- Two hollow shafts in line, in a robot's forearm, must turn together, yet part when the wrist is drawn off along their axis.
- Datum: the outer edge of a circlip groove on the first shaft, z = 0.
- First shaft: 49.98 mm outside, 28 mm bore (37 mm over the last 9 mm), ending at z = 31.85, with a key 8 mm wide that stands 3 mm proud, and an empty circlip groove from z = 25.85 to 28. This joint stays together except for repair.
- Second shaft: starts at z = 143.85 with 20 mm of external spline, module 1.25, 37 teeth, 25°, 48.75 mm over the tips. A 43 mm neck follows, then a 55 mm shoulder at z = 181.
- Between them, from z = 33 to 134, a separate part 38 mm across turns inside at another speed.
- Room outside: 126 mm across.
- 98 N m at peak, reversing; 800 rpm. 200 a year.

One end has to grip and the other has to slide, with a 112 mm gap to bridge over a turning part. A single long sleeve does it: 42CrMo4 drawn tube, 66 mm outside and 180 mm long, bored, then slotted for the keyway and broached for the spline.

The first 28 mm are ground to 49.95 mm and shrunk on with 0.03 mm of interference. The shaft's empty groove leaves 25.85 mm of them in touch. At about 20 MPa that holds 0.12 × 20 × π × 50 × 25.85 × 0.025 = 240 N m, and the key backs it up. A 57 mm relief behind the seat lets the slotting tool run out; a broach could not pass the narrower bore beyond.

The spline is cut from z = 34 to 169, and its 45 mm minor diameter leaves 3.5 mm round the inner part. The last 11 mm are a plain 50 mm mouth, which guides the second shaft before the teeth meet. The sleeve ends 1 mm short of the shoulder. A groove 2.5 mm deep near the free end takes a puller's claws.

CAD program (CadQuery, mm):

```python
"""Tube coupling."""

import math
import cadquery as cq


def polar(radius, angle):
    return radius * math.cos(math.radians(angle)), radius * math.sin(math.radians(angle))


SLIP = 0.02  # comes off a keyed seat, so that a bearing passes over it
SHRINK = 0.03
CLAW_GROOVE = (2.5, 5, 6)  # for a puller's claws, round the sleeve: deep, wide, from its free end
MODULE, TEETH = 1.25, 37
SPLINE_ANGLE = 25  # the pressure angle of the mating shaft, where the standard has 30 degrees
RUN_OUT = 12
TUBE_KEY = (8, 7, 22, 4)
SLEEVE = (66, 180)


def keyway_top(bore, key):
    """How far from the axis a hub's keyway reaches."""
    return bore / 2 + key[1] - key[3] + 0.3


def half_tooth(module, teeth, radius, pressure_angle):
    """Half the angle that an involute tooth spans at radius."""
    pitch, pressure = module * teeth / 2, math.radians(pressure_angle)
    here = math.acos(min(1, pitch * math.cos(pressure) / radius))
    return math.degrees(math.pi / (2 * teeth) + math.tan(pressure) - pressure - math.tan(here) + here)


def spline_hole(module, teeth):
    """The outline of a hub's broach."""
    diameters = (minor - 0.1, module * teeth, module * (teeth + 1.2), major)
    flank = [(d / 2, half_tooth(module, teeth, d / 2, SPLINE_ANGLE)) for d in diameters]
    tooth = [*((r, -half) for r, half in flank), *flank[::-1]]
    return [polar(r, angle + 360 * k / teeth) for k in range(teeth) for r, angle in tooth]


outside, length = SLEEVE
minor = MODULE * (TEETH - 1)
major = MODULE * (TEETH + 2.5)
bore = 50 - SLIP - SHRINK
seat = 28
start, end = seat + 6, length - RUN_OUT + 1  # the teeth
mouth = math.ceil(major + 0.4)
relief = math.ceil(2 * keyway_top(bore, TUBE_KEY))  # the keyway runs out in it
deep, wide, lip = CLAW_GROOVE

# half section as (radius, z)
section = [
    (outside / 2 - 0.5, 0),
    (outside / 2, 0.5),
    (outside / 2, length - lip - wide),
    (outside / 2 - deep, length - lip - wide),
    (outside / 2 - deep, length - lip),
    (outside / 2, length - lip),
    (outside / 2, length - 0.5),
    (outside / 2 - 0.5, length),
    (mouth / 2 + 1, length),
    (mouth / 2, length - 1),
    (mouth / 2, end),
    (minor / 2, end - (mouth - minor) / 2),
    (minor / 2, start),
    (relief / 2, start),
    (relief / 2, seat),
    (bore / 2, seat),
    (bore / 2, 0.5),
    (bore / 2 + 0.5, 0),
]

sleeve = cq.Workplane("XZ").polyline(section).close().revolve(360, (0, 0, 0), (0, 1, 0))

broach = (
    cq.Workplane("XY", origin=(0, 0, start - 1))
    .polyline(spline_hole(MODULE, TEETH))
    .close()
    .extrude(end - start + 2)
)

keyway = cq.Workplane("XY", origin=(0, 0, -1)).box(
    keyway_top(bore, TUBE_KEY), TUBE_KEY[0] + 0.02, seat + 2, centered=(False, True, False)
)

result = sleeve.cut(broach).cut(keyway)
```
